A power pack of about 4 kg rides beside a honed 55 mm cylinder barrel; this part joins the two without harming the bore, lets the pack slide and turn before tightening, and carries oil at up to 210 bar. Measured from the barrel's axis, the pack's valve block has its face at 37 mm, with M4 threads at ±17 mm across and ±9 mm along and 3 mm oil holes at ±25 mm across, while its flanges, from 14 mm either side of the middle, come to 37.5 mm; a clamp on the barrel's far side brings four M4 screws at ±31 mm across and ±11 mm along. Two M8x1 pipe unions, one facing each way along the barrel, sit 18.8 mm toward the block and ±28.9 mm across, each above a 6.97 mm flow-control sleeve that reaches 26 mm deep; 3,000 a year, at most 95 mm across, outdoors in mud.

Gripping the barrel keeps welding heat out of the honed tube and leaves the pack free to move until the screws are tight. I saw the saddle from a 6061-T6 extrusion, then mill the seat, faces and ports, and paint it.

It is 37 mm deep, 72 mm across and 39 mm long, with half of a 55 mm bore as its seat. At that depth it passes the pack's flanges with 0.5 mm to spare.

The screws into the block go in from the seat. Their 8 mm pockets leave 8 mm of metal under the heads and sink them below the barrel's surface.

Each union port continues as a 7 mm bore for its sleeve. A 3 mm passage, slanted 10°, joins it to the block's oil hole, which lies nearer the middle. O-ring seats 1.15 mm deep seal the joint.

The thinnest wall round a port is 2.3 mm, at the end of a clamp screw's hole: 21 × 8 / (2 × 2.3) = 37 MPa, low for this alloy.

CAD program (CadQuery, mm):

```python
"""Saddle."""

from math import cos, radians, sin
import cadquery as cq

PACK_OFFSET = 73.5  # cylinder axis to motor axis
BARREL_D = 55
PIPE_R = 34.5
PIPE_ANGLE = 33
PORT = 8
FINE = 1
PORT_TAP = 8.5
PIPE_X, PIPE_Y = PIPE_R * sin(radians(PIPE_ANGLE)), PIPE_R * cos(radians(PIPE_ANGLE))
BLOCK_W = 73
SADDLE_H = 72
SADDLE_L = 39
CLAMP_SCREWS = [(y, z) for y in (31, -31) for z in (11, -11)]
POCKET_W = 8
SADDLE_W = PACK_OFFSET - BLOCK_W / 2
SADDLE_SCREWS = [(y, z) for y in (17, -17) for z in (9, -9)]
SADDLE_SEAT = 29
M4_CORE, M4_CLEAR, M4_TAP, M4_DRILL = 3.3, 4.5, 8.2, 9.5
RING_SEAT_D, RING_SEAT_DEPTH = 7, 1.15  # for O-rings 4 x 1.5
TRANSFER_Y = 25
TRANSFER_SLOPE = 10
PASSAGE_D = 3
FLOW_DEPTH = 26


def holes(plane, places, *steps):
    """Stepped holes, (diameter, depth) a step, that run along the normal of the plane."""
    tool = cq.Workplane(plane)
    for d, depth in steps:
        tool = tool.pushPoints(places).circle(d / 2).extrude(depth)
    return tool


TRANSFER_L = SADDLE_W - RING_SEAT_DEPTH - PIPE_X - 1


def transfer(side):
    """Where a transfer passage enters the saddle, and the way that it runs to the waist of its flow control."""
    slope = radians(TRANSFER_SLOPE)
    return cq.Vector(SADDLE_W - RING_SEAT_DEPTH, side * TRANSFER_Y, 0), cq.Vector(-cos(slope), side * sin(slope), 0)


part = (
    cq.Workplane("XY")
    .box(SADDLE_W, SADDLE_H, SADDLE_L, centered=(False, True, True))
    .cut(cq.Workplane("XY").circle(BARREL_D / 2).extrude(SADDLE_L, both=True))
    .cut(holes("YZ", CLAMP_SCREWS, (4, M4_TAP + 3), (M4_CORE, M4_DRILL + 3)))
    .cut(holes("YZ", SADDLE_SCREWS, (POCKET_W, SADDLE_SEAT), (M4_CLEAR, SADDLE_W)))
)
for side in (1, -1):  # line A above, toward the base; line B below, toward the head
    start, way = transfer(side)
    port = cq.Plane((PIPE_X, side * PIPE_Y, side * SADDLE_L / 2), (1, 0, 0), (0, 0, -side))
    seat = cq.Plane((SADDLE_W, side * TRANSFER_Y, 0), (0, 0, 1), (-1, 0, 0))
    passage = cq.Plane(start - way, (0, 0, 1), way)
    part = (
        part
        .cut(holes(port, [(0, 0)], (PORT, PORT_TAP), (PORT - FINE, FLOW_DEPTH - 0.5), (PORT - FINE - 0.2, FLOW_DEPTH)))
        .cut(holes(seat, [(0, 0)], (RING_SEAT_D, RING_SEAT_DEPTH)))
        .cut(holes(passage, [(0, 0)], (PASSAGE_D, TRANSFER_L + 1)))
    )

result = part
```
